Twenty-four of these fingers, set at 15 degrees round an axis, form a plug-in contact for 1250 A, 25 kA for 4 s and a 63 kA peak; each bridges from a groove in the breaker's arm, with a floor 47 mm in diameter, to a fixed round of 49 mm that slides in and out. Measured forward from the groove's middle, the arm ends at 6 mm and the fixed round's end stops anywhere between 12 and 22 mm; two 1.5 mm cage rings, whose slots begin at a radius of 29.5 mm, have their rear faces at 8 and 14 mm, and four garter springs, 4 mm thick on a 74 mm circle, lie at -1, 5, 27 and 33 mm. Most of it works inside an insulating bell with an 86 mm bore, and 216,000 fingers are needed a year.

At 216,000 a year the finger should be a flat blank with every feature in its outline. It is stamped from 4 mm ETP copper strip, tumbled and silver-plated.

Two crowns touch the rounds. The rear one sits in the arm's groove. The front one is 9 mm long before its corners are rounded. Both come in to a radius of 23.5 mm, the front one only at its front corner, where the rounding leaves 23.6 mm, so the 49 mm round lifts the front by 0.9 mm against the springs. Ahead of it the edge slopes outward and the mouth opens to about 58 mm, which catches a round that is off centre.

The front crown slants, with its rear corner at a radius of 24.5 mm. On a level crown the lift would tilt the finger by about 2.7 degrees, so the crown would bear only at its rear corner, 21 mm forward of the groove's middle, and a fixed round that stops at 22 mm would be touched on its end edge. The slant is 6.3 degrees and the tilt 1.8, so the finger bears on the rounded front corner, nearly 6 mm inside the round's end even when it enters least. With the rear corner at 24 mm this would hold only for a round up to 0.6 mm off centre; at 24.5 mm it holds up to 2 mm.

Half-round notches in the back hold the garter springs, and two notches inside hook over the cage rings. The smallest section runs aslant between a spring notch and a cage notch, 5.9 x 4 = 24 mm². Each finger carries 1250/24 = 52 A, or 2.2 A/mm² there. In a fault the parallel currents draw the fingers inward, onto the contact.

CAD program (build123d, mm):

```python
"""Tulip finger. Bridges the arm's groove and the cubicle's fixed contact of 49; z = 0 is the tulip's axis, y = 5 the groove's middle, and +y points to the fixed contact: forward on the finger, but the breaker's REAR."""

from math import acos, sin, tan
from build123d import *

RIGHT = (1, 0, 0)
REAR = (0, 1, 0)
UP = (0, 0, 1)
ARM_D = 49
FINGER_L = 42
FINGER_T = 4
FINGER_WAIST = 28
FINGER_BACK = 37
GARTER_YS, GARTER_D, CAGE_YS, CAGE_T, CAGE_NOTCH = (4, 10, 32, 38), 4, (13, 19), 1.5, 1.5


def outline(*corners):
    """A face through corners (u, v), or (u, v, radius) where they are rounded."""
    runs = []
    for before, corner, after in zip(corners[-1:] + corners[:-1], corners, corners[1:] + corners[:1]):
        at = Vector(corner[:2])
        if len(corner) < 3:
            runs.append([at])
            continue
        a, b = (Vector(before[:2]) - at).normalized(), (Vector(after[:2]) - at).normalized()
        half, radius = acos(a.dot(b)) / 2, corner[2]
        runs.append([at + a * (radius / tan(half)), at + (a + b).normalized() * (radius / sin(half) - radius), at + b * (radius / tan(half))])
    return contour(*runs)


def contour(*runs):
    """A face through runs of one point, or of three on an arc, with straight lines between them."""
    edges = []
    for run, following in zip(runs, runs[1:] + runs[:1]):
        if len(run) == 3:
            edges.append(Edge.make_three_point_arc(*run))
        if (Vector(run[-1]) - Vector(following[0])).length > 1e-6:
            edges.append(Edge.make_line(run[-1], following[0]))
    face = Face(Wire(edges))
    return face if face.normal_at().Z > 0 else -face


def disc(at, d):
    return Face(Wire.make_circle(d / 2, Plane(origin=(*at, 0))))


def rect(u0, v0, u1, v1, *radius):
    return outline(*[(u, v, *radius) for u, v in ((u0, v0), (u1, v0), (u1, v1), (u0, v1))])


def pad(axis, faces, start, end, mode=Mode.ADD, draft=0):
    """Extrudes sketches in (y, z), (x, z) or (x, y) along X, Y or Z; with draft they narrow toward end."""
    plane = {"X": Plane.YZ.offset(start), "Y": Plane.XZ.offset(-start), "Z": Plane.XY.offset(start)}[axis]
    way = Vector({"X": RIGHT, "Y": REAR, "Z": UP}[axis]) * (1 if end > start else -1)
    placed = [plane * face for face in (faces if isinstance(faces, list) else [faces])]
    extrude([face if face.normal_at().dot(way) > 0 else -face for face in placed], abs(end - start), dir=way, taper=draft, mode=mode)


def pocket(axis, faces, start, end, draft=0):
    pad(axis, faces, start, end, Mode.SUBTRACT, draft)


def drill(axis, places, d, start, end):
    pocket(axis, [disc(at, d) for at in places], start, end)


tip, waist, back = ARM_D / 2 - 1, FINGER_WAIST, FINGER_BACK
with BuildPart() as part:
    pad("X", outline((0, waist), (4, tip, 2), (6, tip, 2), (11, waist, 2), (FINGER_L - 20, waist, 2), (FINGER_L - 17, tip + 1, 2), (FINGER_L - 8, tip, 4),  # the front crown slants, so that the lifted finger bears on its front corner
                     (FINGER_L, waist + 1, 1), (FINGER_L, back, 1), (0, back, 1)), -FINGER_T / 2, FINGER_T / 2)
    drill("X", [(y, back) for y in GARTER_YS], GARTER_D, -FINGER_T / 2, FINGER_T / 2)
    pocket("X", [rect(y - 0.1, tip, y + CAGE_T + 0.1, waist + CAGE_NOTCH + 0.1) for y in CAGE_YS], -FINGER_T / 2, FINGER_T / 2)

result = part.part
```
